The driven end of a conveyor's head roller needs a shaft that joins roller, bearing and gearbox. Measure outward from the end of the roller's tube, which has a 25.75 square bore and an M8 cross bolt 30 inside its end. The bearing's inner ring, bore 25, sits from 31 to 65. The gearbox has a hollow shaft with a bore of 19 and a 6 mm keyway; it sits from 80 to 158 and is held on by an M8 screw and washer at its outer end. Peak torque is 39 N m, at 37.5 rpm, and the 4 kg gearmotor hangs on the shaft. Spray and dirty water reach it. 60 are made a year.

Three bores in line call for one turned piece with three diameters, its seats cut in one chucking so that they run true. I use 316 for the wet. The inner end is 25.5 mm, an easy fit in the square bore; it goes 60 mm in and has an 8.2 mm cross hole for the bolt. Across 25.5 mm, 39 N m puts 1.5 kN on each side of that bolt. At 31 mm outside the tube the diameter steps down to 25, and the small shoulder places the bearing ring. At 80 it drops to 18.96 for the gearbox. There 39 N m gives 29 MPa of torsion before the keyway's notch. The keyway is 40 long and 3.5 deep. The shaft stops 0.5 mm short of the hollow shaft's end, so the washer on its M8 thread clamps the gearbox and not the stub.

The part in build123d (millimetres):

```python
"""Drive stub.

z runs outward from its inner end, which lies 60 inside the end of the roller's tube.
HALF_GAP, CROSS_BOLT_Y, STUB_Y, DRIVE_SHOULDER, DRIVE_END and the key's 578 count from the roller's middle, where the tube ends at 470.
"""

import math
from build123d import *

HALF_GAP = 500
PITCH = {3: 0.5, 4: 0.7, 5: 0.8, 6: 1, 8: 1.25, 10: 1.5, 12: 1.75}
SHAFT_D = 25
SLIP = 0.04
KEY_GRIP = 0.03
TUBE = 31.75
CROSS_BOLT_Y = 440
CROSS_HOLE = 8.2
STUB_Y = 410
STUB_D = 25.5
DRIVE_SHOULDER = 550
DRIVE_END = 627.5
DRIVE_D = 19
DRIVE_KEY = (578 - STUB_Y, 40)


def stepped(steps, chamfer=0.5, start=0.0):
    """The profile (radius, z) of steps (diameter, length) with chamfered ends; a negative chamfer suits a bore."""
    points, z = [], start
    for d, length in steps:
        lead_in = 1 if points and 0 < d / 2 - points[-1][0] < 0.1 else 0  # a cone onto a bearing seat
        points += [(d / 2, z + lead_in), (d / 2, z + length)]
        z += length
    (r0, z0), (r1, z1), c = points[0], points[-1], abs(chamfer)
    return [(r0 - chamfer, z0), (r0, z0 + c), *points[1:-1], (r1, z1 - c), (r1 - chamfer, z1)] if c else points


def turned(outside, inside=None):
    """The half section between two profiles."""
    points = outside + (inside or [(0, outside[0][1]), (0, outside[-1][1])])[::-1]
    return Face(Wire.make_polygon([(r, 0, z) for r, z in points]))


def revolved(outside, inside=None):
    with BuildPart() as piece:
        revolve(turned(outside, inside), Axis.Z)
    return piece.part


def key_seat(floor, middle):
    """The plane of a keyway's floor: u along the shaft, the normal along +x."""
    return Plane((floor, 0, middle), x_dir=(0, 0, 1), z_dir=(1, 0, 0))


def drilled_depth(d, depth):
    """The depth of the tap drill's full diameter under a blind thread."""
    return depth + 3 * PITCH[d]


def tapped_hole(d, depth):
    """A blind thread below z = 0, with its tap drill's point."""
    core, full = round(d - PITCH[d], 1) / 2, drilled_depth(d, depth)
    return revolved([(core, -full), (core, -depth), (d / 2, -depth), (d / 2, 0)], [(0, -full - core * math.tan(math.radians(31))), (0, 0)])


STUB_SEAT = HALF_GAP + 1 - STUB_Y
DRIVE_OUT = stepped([(STUB_D, STUB_SEAT), (SHAFT_D, DRIVE_SHOULDER - STUB_Y - STUB_SEAT), (DRIVE_D - SLIP, DRIVE_END - DRIVE_SHOULDER)], 1)
DRIVE_KEY_FLOOR, DRIVE_KEY_WIDTH, DRIVE_THREAD = DRIVE_D / 2 - 3.5, 6, (8, 17)  # DIN 6885 for a shaft of 19


def stub(profile):
    with BuildPart() as piece:
        revolve(turned(profile), Axis.Z)
        with Locations((0, 0, CROSS_BOLT_Y - STUB_Y)):
            Cylinder(CROSS_HOLE / 2, TUBE, rotation=(0, 90, 0), mode=Mode.SUBTRACT)
    return piece.part


with BuildPart() as piece:
    add(stub(DRIVE_OUT))
    with BuildSketch(key_seat(DRIVE_KEY_FLOOR, DRIVE_KEY[0])):
        SlotOverall(DRIVE_KEY[1], DRIVE_KEY_WIDTH - KEY_GRIP)
    extrude(amount=DRIVE_KEY_WIDTH, mode=Mode.SUBTRACT)
    with Locations((0, 0, DRIVE_END - STUB_Y)):
        add(tapped_hole(*DRIVE_THREAD), mode=Mode.SUBTRACT)

result = piece.part
```
